- 320,000 links a year, 80 to a track, for a small robot on floors, carpet and hard ground.
- Datum: middle of the wheels across (outward positive), the link's own pin along, and its axis in height.
- Pitch under tension: 7.7 mm.
- Pin: steel, 1.5 mm, 37 mm long under a 2.4 mm head that rests at +23.8 mm. Its knurled tip must hold in one link and the rest turn in the next, yet it must come out with pliers.
- Wheels: 46 mm across, two discs 2 mm thick, with 17 mm between them. The track must not slip off sideways.
- Sprocket: discs at -16 to -14 and +14 to +16 mm. Their teeth push on round knuckles of 1.8 mm radius.
- The vehicle's side stands at -27 mm.
- Pull: 17 N. One link must serve both sides of the vehicle.

The numbers call for moulding. Acetal slides well on steel pins without oil. Cores drawn out to both sides form the long pin holes.

Three knuckles, 15 mm wide in all, turn on the next link's pin. Beside the hole they hold 17 / (2 x 0.95 x 15) = 0.6 MPa, so wear matters more than strength.

The inner knuckle's hole is 1.47 mm and grips the last 4 mm of the pin. It is open at the end, so a wire can push the pin out. All other holes are 1.7 mm and set inward by their 0.1 mm play, which brings a taut track to 7.7 mm.

A window from 12.2 to 16.6 mm admits the outer sprocket disc. The link's body stops at -13.4 mm, so the inner disc works on the bare stub beyond.

Two horns, 4.5 mm high, run between the wheel discs with 0.6 mm to spare at each root. A grouser over the hinge and slanted ribs grip the ground.

The part in build123d (millimetres):

```python
"""Track link."""

from build123d import *

PITCH = 7.7
KNUCKLE_R = 1.8
HINGE_GAP = 0.2  # between the knuckles of two links, and round them
TRACK_IN, TRACK_OUT, HINGE_OUT = -17.5, 26, 23.8
SHOE_IN = -13.4  # the inner sprocket disc runs beside this edge, between the stubs
TOOTH_WINDOW = (12.2, 16.6)  # for the outer sprocket disc
TAIL_KNUCKLES = [(-9, -3), (2, 7), (17.6, 21.6)]  # these turn on the next link's pin
HEAD_KNUCKLES = list(zip([TRACK_IN] + [b + HINGE_GAP for a, b in TAIL_KNUCKLES], [a - HINGE_GAP for a, b in TAIL_KNUCKLES] + [HINGE_OUT]))
SHOE_FROM, SHOE_TO = KNUCKLE_R + HINGE_GAP, PITCH - KNUCKLE_R - HINGE_GAP
GROUSER_W, GROUSER_TOP, GROUSER_END = 2.2, 3.4, 1.2
NOTCHES, NOTCH_W, NOTCH_DEPTH = (-6, 4.5, 14.4), 3, 0.5
RIBS = [(-12.9, -12), (-7, -8.4), (-4.9, -3.6), (2.6, 2.6), (7.8, 6.4), (10.4, 11.7), (17.1, 18.2), (22.2, 21)]  # x at the grouser, x at the tail
RIB_W, RIB_TOP = 1, 1.4
HORN_X, HORN_H, HORN_ROOT, HORN_TIP = 7, 4.5, (1.8, 3.2), (1.2, 1.4)  # guide horns, between the wheel discs
PIN_D = 1.5
PIN_TIGHT, PIN_FREE = 1.47, 1.7  # the hole that grips the pin's knurled tip, and all others; pins go in and out with pliers
PIN_PLAY = (PIN_FREE - PIN_D) / 2
PIN_HOLES = (PIN_PLAY, PITCH - PIN_PLAY)  # set in by their play, so that a taut track has the sprocket's pitch


def both(x, y):
    return [(-x, y), (x, y)]


lugs = [(max(a, SHOE_IN), b, 0, SHOE_FROM) for a, b in HEAD_KNUCKLES] + [(a, b, SHOE_TO, PITCH) for a, b in TAIL_KNUCKLES]
with BuildPart() as link:
    with BuildSketch():  # shoe
        for x0, x1, y0, y1 in [(SHOE_IN, TRACK_OUT, SHOE_FROM, SHOE_TO), *lugs]:
            with Locations((x0, y0)):
                Rectangle(x1 - x0, y1 - y0, align=Align.MIN)
        with Locations((TOOTH_WINDOW[0], 0)):
            Rectangle(TOOTH_WINDOW[1] - TOOTH_WINDOW[0], PITCH, align=Align.MIN, mode=Mode.SUBTRACT)
    extrude(amount=-KNUCKLE_R)
    with BuildSketch(Plane.YZ.offset(TRACK_IN)):  # grouser, crowned about the pin
        Circle(GROUSER_TOP)
        Rectangle(GROUSER_W, GROUSER_TOP, align=(Align.CENTER, Align.MIN), mode=Mode.INTERSECT)
        Circle(KNUCKLE_R)
    extrude(amount=HINGE_OUT - TRACK_IN)
    for (_, a), (b, _) in zip(HEAD_KNUCKLES, HEAD_KNUCKLES[1:]):  # it bridges the knuckles of the link before
        with Locations((a, 0, 0)):
            Box(b - a, 2 * SHOE_FROM, 2 * SHOE_FROM, align=(Align.MIN, Align.CENTER, Align.CENTER), mode=Mode.SUBTRACT)
    with BuildSketch(Plane.XZ):  # notches and sloped ends
        with Locations(*[(x, GROUSER_TOP) for x in NOTCHES]):
            Trapezoid(NOTCH_W, NOTCH_DEPTH, 45, rotation=180, align=(Align.CENTER, Align.MIN))
        with Locations((TRACK_IN, GROUSER_TOP), (HINGE_OUT, GROUSER_TOP)):
            RegularPolygon(GROUSER_END, 4)
    extrude(amount=GROUSER_W, both=True, mode=Mode.SUBTRACT)
    for a, b in TAIL_KNUCKLES:
        with BuildSketch(Plane.YZ.offset(a)), Locations((PITCH, 0)):
            Circle(KNUCKLE_R)
        extrude(amount=b - a)
    with BuildSketch():  # slanted ribs
        for x0, x1 in RIBS:
            Polygon((x0 - RIB_W / 2, SHOE_FROM), (x0 + RIB_W / 2, SHOE_FROM), (x1 + RIB_W / 2, SHOE_TO), (x1 - RIB_W / 2, SHOE_TO), align=None)
    extrude(amount=RIB_TOP)
    for place in both(HORN_X, PITCH / 2):
        with BuildSketch(Plane.XY.offset(-KNUCKLE_R)), Locations(place):
            Rectangle(*HORN_ROOT)
        with BuildSketch(Plane.XY.offset(-KNUCKLE_R - HORN_H)), Locations(place):
            Rectangle(*HORN_TIP)
        loft()
    with BuildSketch(Plane.YZ.offset(HEAD_KNUCKLES[0][1])), Locations(*[(y, 0) for y in PIN_HOLES]):
        Circle(PIN_FREE / 2)
    extrude(amount=TRACK_OUT - TRACK_IN, mode=Mode.SUBTRACT)
    with BuildSketch(Plane.YZ.offset(TRACK_IN)):  # the inner knuckle grips the pin; a wire pushes it out from here
        Circle(PIN_TIGHT / 2)
    extrude(amount=HEAD_KNUCKLES[0][1] - TRACK_IN, mode=Mode.SUBTRACT)

result = link.part
```
